This plate is the floor of a robot's turning body. Datum: base axis, x rearward, y sideways.

- Centre: hollow shaft, 22 mm seat, pressed in. Gear hub below, four M4 threads on 24 mm radius, at 45°.
- Side plates: inner faces at y ±89, M4 screws at x −84, 7, 98; 4 mm dowels at −64, 78. All enter the edges 5 mm above the underside.
- Motor plates on top, y ±71: M5 screws at x −9, 44; 4 mm dowels at 4, 31.
- Belt-motor brackets: M4 at x −85, −47, y ±5.5.
- Connector block: M4 at x 96, y ±57.
- Stop pin below: 6 mm, x −76.
- Gear-winding pin, 3 mm: (−18.5, 32).
- Hex-key access to screws underneath, at radii 57.5 and 77.2; the body can be turned 155° either way. At mid-swing the six screws at 77.2 lie at 30°, 90° and so on, every 60°.

A stall gives 43 N m about the axis. We build 300 yearly.

Everything in the body is located from this plate, so hole positions matter more than strength. It is 6061 plate, cut by laser and drilled in a jig. The side edges are then milled to 178 mm, because the side plates seat on them.

Thickness is 10 mm. An M4 thread in the middle of the edge then keeps 3 mm of metal above and below. These threads are 10 mm deep and the edge dowel holes 9.5 mm. The plate is 205 mm long and runs 10 and 13 mm past the outermost side screws.

Dowel holes are reamed to 3.98 mm, so the pins stay put. The stop pin takes 43 / 0.076 = 570 N in a stall and is pressed into the full thickness.

Two 10 mm holes give access to the screws below. Turning the body brings them over the screws in turn, so one hole for each radius is enough. The outer one lies at 5° (x 76.9, y 6.7), where the end of the swing brings it right over the screw at 210°. At 8° it would stop 3° or 4 mm short of that screw, and a 3 mm key needs it within 3.3 mm.

The model, in CadQuery:

```python
"""Floor."""

import math
import cadquery as cq

LEFT, RIGHT = 1, -1
SIDES = (LEFT, RIGHT)
SHOULDER_X = -16  # ahead of the base axis
PITCH = {2: 0.4, 3: 0.5, 4: 0.7, 5: 0.8, 6: 1, 20: 1}  # coarse, but for the bearing nut
CLEAR = {2: 2.4, 3: 3.4, 4: 4.5, 5: 5.5, 6: 6.6}  # clearance holes, ISO 273 medium
DOWEL_FIT = 0.02
DOWEL_D = 4
ARM_MOTOR_OFFSET, ARM_MOTOR_SCREW_R, ARM_MOTOR_SCREW_TURNS = 12, 19, (120, 240)
DRUM_SCREW_R = 77.2
BASE_SEAT_D = 22
BASE_CAM_R = 37
BASE_SWITCH_TURN = 120
STOP_R = 76
STOP_D = 6
BASE_MODULE, BASE_TEETH, BASE_PINION_TEETH = 0.8, 120, 24
BASE_MESH = BASE_MODULE * (BASE_TEETH + BASE_PINION_TEETH) / 2
BASE_GEAR_SCREW_R = 24
WINDING_HOLE = 3  # through floor and gears, for a pin that keeps the springs wound until the pinion meshes
BODY_W = 89
BODY_REAR = 111  # behind the base axis
BODY_R = 28
FLOOR_T = 10
FLOOR_SCREWS_X = (-84, 7, 98)
PLATE_THREAD = 10
FOOT_SCREW_W, FOOT_SCREWS_X, FOOT_DOWELS_X = 71, (7, 60), (20, 47)
FLOOR_DOWELS_X, FLOOR_DOWEL_DEEP = (-64, 78), 9.5
ACCESS_D, MOTOR_ACCESS_TURN, DRUM_ACCESS_TURN = 10, 241, 5  # in the floor, over the base motor's screws and the drum's
BRACKET_SCREW_X = 19
BRACKET_SCREW_W = 5.5
JUNCTION_X, JUNCTION_SCREW_Y = 96, 57
WRIST_DRIVE_AT = (-50, -88.5)  # the wrist motors' shafts, from the shoulder: a belt of 291
BODY_FRONT = SHOULDER_X + WRIST_DRIVE_AT[0] - BODY_R


def polar(r, angle, at=(0, 0)):
    return at[0] + r * math.cos(math.radians(angle)), at[1] + r * math.sin(math.radians(angle))


def ring(r, count, start=0):
    return [polar(r, start + 360 * k / count) for k in range(count)]


def placed(place, *spots):
    """Where spots of a placed piece lie, in the plane."""
    return [(place * cq.Location(cq.Vector(*spot))).toTuple()[0][:2] for spot in spots]


MOTOR_SCREWS = [polar(ARM_MOTOR_SCREW_R, turn, (ARM_MOTOR_OFFSET, 0)) for turn in ARM_MOTOR_SCREW_TURNS]
BASE_MOTOR = cq.Location(cq.Vector(BASE_MESH, 0, 0), cq.Vector(0, 0, 1), 180)
BASE_GEAR_SCREWS = ring(BASE_GEAR_SCREW_R, 4, 45)
FOOT_SCREWS = [(SHOULDER_X + x, side * -FOOT_SCREW_W) for side in SIDES for x in FOOT_SCREWS_X]
FOOT_DOWELS = [(SHOULDER_X + x, side * -FOOT_SCREW_W) for side in SIDES for x in FOOT_DOWELS_X]
BRACKET_SCREWS = [(SHOULDER_X + WRIST_DRIVE_AT[0] + way * BRACKET_SCREW_X, side * -BRACKET_SCREW_W) for side in SIDES for way in (-1, 1)]
WINDING_AT = polar(-BASE_CAM_R, BASE_SWITCH_TURN)
TURRET = cq.Location(cq.Vector(0, 0, 0), cq.Vector(0, 0, 1), 180)
ACCESS_HOLES = [polar(math.hypot(*placed(BASE_MOTOR, *MOTOR_SCREWS)[0]), MOTOR_ACCESS_TURN), polar(DRUM_SCREW_R, DRUM_ACCESS_TURN)]
JUNCTION_SCREWS = [(JUNCTION_X, -JUNCTION_SCREW_Y), (JUNCTION_X, JUNCTION_SCREW_Y)]


def drill_depth(d, depth):
    """How far the full tap drill goes under a thread of that depth."""
    return depth + 3 * PITCH[d]


def tapped(d, depth):
    """A blind tapped hole, from z = 0 down."""
    core, deep = (d - PITCH[d]) / 2, drill_depth(d, depth)
    return (
        cq.Workplane("XZ")
        .polyline([(0, 0), (0, -deep - 0.6 * core), (core, -deep), (core, -depth), (d / 2, -depth), (d / 2, 0)])
        .close()
        .revolve(360, (0, 0), (0, 1))
        .val()
    )


floor = (
    cq.Workplane("XY")
    .moveTo((BODY_FRONT + BODY_REAR) / 2, 0)
    .rect(BODY_REAR - BODY_FRONT, 2 * BODY_W)
    .extrude(FLOOR_T)
    .faces(">Z")
    .workplane(origin=(0, 0, 0))
    .pushPoints([(0, 0)]).hole(BASE_SEAT_D)
    .pushPoints(BASE_GEAR_SCREWS).hole(CLEAR[4])
    .pushPoints([(-STOP_R, 0)]).hole(STOP_D - DOWEL_FIT)
    .pushPoints(FOOT_SCREWS).hole(5)
    .pushPoints(BRACKET_SCREWS + JUNCTION_SCREWS).hole(4)
    .pushPoints(FOOT_DOWELS).hole(DOWEL_D - DOWEL_FIT)
    .pushPoints(placed(TURRET, WINDING_AT)).hole(WINDING_HOLE)
    .pushPoints(ACCESS_HOLES).hole(ACCESS_D)  # turning the body brings them over each screw
)

screw_hole = tapped(4, PLATE_THREAD)
for side in SIDES:
    edge = cq.Plane(origin=(0, -side * BODY_W, FLOOR_T / 2), xDir=(1, 0, 0), normal=(0, -side, 0))
    floor = (
        floor.copyWorkplane(cq.Workplane(edge))
        .pushPoints([(x, 0) for x in FLOOR_DOWELS_X])
        .hole(DOWEL_D - DOWEL_FIT, FLOOR_DOWEL_DEEP)
        .pushPoints([(x, 0) for x in FLOOR_SCREWS_X])
        .cutEach(lambda loc: screw_hole.moved(loc))
    )

result = floor
```
